- Body of a 950 mm ball-screw axis on a machine frame, in a dry workshop; 400 a year.
- Datum: x from the servo face, y from the centreline, z from the frame. End plates bear at x 10 and 944, with M5 at y/z ±60/20 and ±46/6.
- Frame: M6 at y ±51.5, every 100 from x 77 to 877; 5 mm dowels at y −18, x 77 and 877, their spacing up to 1 out.
- Two rails, 15 wide: y ±38, underside z 24, M4 every 60 from x 116 to 896. They must run parallel.
- Bearing blocks, also on z 24, edges y ±45.5: M5 at y ±38, x 56, 71, 935. One hangs to z 10 within y ±24.
- Switches on z 6, y −14: M3 at x 177, 185, 232, 240, 855, 863.
- Carriage wings pass above z 50.5, out to y ±68.
- Accessories hang outside on M3 nuts.
- Loads: 300 N down, centred about 90 mm ahead of the carriage's middle; thrust 720 N, peak 2.2 kN.

The section is constant over 934 mm, so it is extruded in 6063-T6. Only the underside, rail seats, datum edge and ends are milled.

Parallel rails decide the seats. The −y shoulder stands at 45.5 mm, so one rail and both bearing blocks bear on the same cut. The +y shoulder is at 45.8, which leaves the second rail free to be set from the first. A band low on the −y side is milled with them as an outside datum edge.

The trough is 54 mm wide with a 6 mm floor: it clears the hanging block by 3 mm a side and puts the switches at their height. A void under each rail leaves 10.5 mm of metal for threads and saves about 0.6 kg. Walls stop at 49 mm, 1.5 under the carriage's wings, and each has a T-slot for M3 nuts.

One dowel hole is round. The other is a slot with 1 mm each way, so a frame that is slightly out still fits.

CAD program (CadQuery, mm):

```python
"""Base channel."""

import math
import cadquery as cq

BASE_L = 950
WIDTH = 136
PLATE_T = 10
CAP_T = 6
WALL_H, WALL_IN, WALL_TOP, BAND = 49, 59, 65.5, 40  # the wall leans in from BAND up
FLOOR, TROUGH, SEAT = 6, 27, 24  # floor, half the trough, rail seat
KERB_H, KERB_OUT, GUTTER_OUT, GUTTER_FLOOR = 3, 48, 55.5, 12  # the rails' shoulder and the gutter behind it
FOLLOW = 0.3  # master rail and both bearing blocks bear on the -y shoulder; the +y one stands back, so that its rail is set from the master
VOID = (30, 41.5, 3, 13.5)  # under each rail: y from, y to, z from, z to
NOTCH_Z, CLAMP_GROOVE, SLOT_Z = 6.5, (14, 18.5, 3), 32  # the three grooves of a side
SLOT_MOUTH, SLOT_WIDE, SLOT_LIP, SLOT_DEEP = 3.3, 5.8, 1.2, 3.8  # T-slot for an M3 nut
END_SCREWS = ((60, 20), (46, 6))  # y, z of the screws in the channel's ends
MOUNT_Y, MOUNT_PITCH = 51.5, 100  # underside
DOWEL_Y = -18
BASE_DOWEL_X = 400
DOWEL_FLOAT = 1
HOUSING_END = 78
FOOT_SCREW_X = (56, 71)
IDLE_T = 18
BUFFER_L = 20
CARRIAGE_L = 144
RAIL_Y = 38
RAIL_START = 96
RAIL_SHORT = 130
RAIL_PITCH = 60
SWITCH_Y = -14
SWITCH_HOLES = (14, 22)
FLAG_L = 24
OVERRUN, HOME = 5, 55  # a limit switch trips OVERRUN before the buffer
RAIL_W, RAIL_SCREW = 15, 4  # size 15

HALF = WIDTH / 2
KERB, KERB_TOP = RAIL_Y + RAIL_W / 2, SEAT + KERB_H
IDLE_FACE = -CAP_T - IDLE_T
SIDES = (-1, 1)


def limits(length):
    """A wide carriage's middle when it meets the buffers."""
    return HOUSING_END + BUFFER_L + CARRIAGE_L / 2, length + IDLE_FACE - BUFFER_L - CARRIAGE_L / 2


def row(middle, length, pitch, margin):
    """As many evenly spaced places as fit."""
    count = int((length - 2 * margin) // pitch) + 1
    return [middle + (k - (count - 1) / 2) * pitch for k in range(count)]


PITCH = {5: 0.8}
CORE = {5: 4.2}
CONE = math.tan(math.radians(31)) / 2  # a 118 degree point, for each mm of diameter
LEAD_IN = 0.5
SLIP = 5.03


def both(xs, y):
    return [(x, side * y) for side in SIDES for x in xs]


def bores(d, z, depth, points):
    """Plain round holes along z."""
    return cq.Workplane("XY", origin=(0, 0, z)).pushPoints(points).circle(d / 2).extrude(depth)


def tapped_end(size, depth):
    """A blind tapped hole that runs from the origin along x."""
    r, core = size / 2, CORE[size] / 2
    drilled = depth + 3 * PITCH[size]
    return (
        cq.Workplane("XY")
        .polyline([(0, 0), (0, r), (depth, r), (depth, core), (drilled, core), (drilled + CORE[size] * CONE, 0)])
        .close()
        .revolve(360, (0, 0, 0), (1, 0, 0))
    )


def switch_x(length):
    """Near limit, home and far limit."""
    near, far = limits(length)
    ahead = FLAG_L / 2 - OVERRUN
    return near - ahead, near - ahead + HOME, far + ahead


def t_slot(face, z):
    lip, floor, mouth, wide = face - SLOT_LIP, face - SLOT_DEEP, SLOT_MOUTH / 2, SLOT_WIDE / 2
    return [(face, z - mouth), (lip, z - mouth), (lip, z - wide), (floor, z - wide, 0.5), (floor, z + wide, 0.5), (lip, z + wide), (lip, z + mouth), (face, z + mouth)]


def channel_section():
    """The band under the notch on the master's side is the datum edge, milled with the rail's shoulder."""
    low, high, deep = CLAMP_GROOVE
    wall = [(HALF - 1, NOTCH_Z), (HALF, NOTCH_Z + 1), (HALF, low), (HALF - deep, low, 0.5), (HALF - deep, high, 0.5), (HALF, high),
            *t_slot(HALF, SLOT_Z), (HALF, BAND), (WALL_TOP, WALL_H, 1), (WALL_IN, WALL_H, 1), (WALL_IN, SEAT + 3), (GUTTER_OUT, SEAT), (GUTTER_OUT, GUTTER_FLOOR, 0.5),
            (KERB_OUT, GUTTER_FLOOR, 0.5), (KERB_OUT, KERB_TOP, 0.5)]

    def seat(kerb):
        return [(kerb + LEAD_IN, KERB_TOP), (kerb, KERB_TOP - LEAD_IN), (kerb, SEAT), (TROUGH, SEAT), (TROUGH, FLOOR, 3)]

    follower = [(HALF, 0, 1), (HALF, NOTCH_Z - 1), *wall, *seat(KERB + FOLLOW)]
    master = [(HALF - LEAD_IN, 0), (HALF, LEAD_IN), (HALF, NOTCH_Z - 1), *wall, *seat(KERB)]
    return [*follower, *[(-c[0], *c[1:]) for c in reversed(master)]]


def bar(corners, start, end):
    """A section drawn out along x; a third number rounds its corner."""
    body = cq.Workplane("YZ", origin=(start, 0, 0)).polyline([c[:2] for c in corners]).close().extrude(end - start)
    for radius in sorted({c[2] for c in corners if len(c) > 2}):
        spots = [c[:2] for c in corners if c[2:] == (radius,)]
        body = (
            body.edges("|X")
            .filter(lambda e: any(math.dist((e.Center().y, e.Center().z), s) < 1e-3 for s in spots))
            .fillet(radius)
        )
    return body


length = BASE_L
apart = BASE_DOWEL_X
start, end = PLATE_T, length - CAP_T
middle = (start + end) / 2

part = bar(channel_section(), start, end)

y0, y1, z0, z1 = VOID
voids = (
    cq.Workplane("YZ", origin=(start, 0, 0))
    .pushPoints([(side * (y0 + y1) / 2, (z0 + z1) / 2) for side in SIDES])
    .rect(y1 - y0, z1 - z0)
    .extrude(end - start)
    .edges("|X")
    .fillet(2)
)
part = part.cut(voids)

# The round hole and the slot in the channel's underside
slot = cq.Workplane("XY").center(middle + apart, DOWEL_Y).slot2D(2 * DOWEL_FLOAT + SLIP, SLIP).extrude(FLOOR + 1)
part = part.cut(slot).cut(bores(SLIP, 0, FLOOR + 1, [(middle - apart, DOWEL_Y)]))
part = part.edges(cq.selectors.BoxSelector((start, DOWEL_Y - 3, -1), (end, DOWEL_Y + 3, 1))).chamfer(LEAD_IN)

# rail screws
rail_x = row(RAIL_START + (length - RAIL_SHORT) / 2, length - RAIL_SHORT, RAIL_PITCH, 10)
seat_depth = SEAT - VOID[3] + 1
part = part.cut(bores(RAIL_SCREW, SEAT, -seat_depth, both(rail_x, RAIL_Y)))

# housing and idle block
block_x = [*FOOT_SCREW_X, length + IDLE_FACE + IDLE_T / 2]
part = part.cut(bores(5, SEAT, -seat_depth, both(block_x, RAIL_Y)))

# switches
part = part.cut(bores(3, FLOOR, -FLOOR - 1, [(x + dx, SWITCH_Y) for x in switch_x(length) for dx in SWITCH_HOLES]))

# mounting holes
mount_x = row(middle, length, MOUNT_PITCH, 40)
part = part.cut(bores(6, 0, GUTTER_FLOOR + 1, both(mount_x, MOUNT_Y)))

# motor plate and end plate
motor_end = tapped_end(5, 13)
idle_end = motor_end.mirror("YZ")
for y, z in END_SCREWS:
    for side in SIDES:
        part = part.cut(motor_end.translate((start, side * y, z)))
        part = part.cut(idle_end.translate((end, side * y, z)))

result = part
```
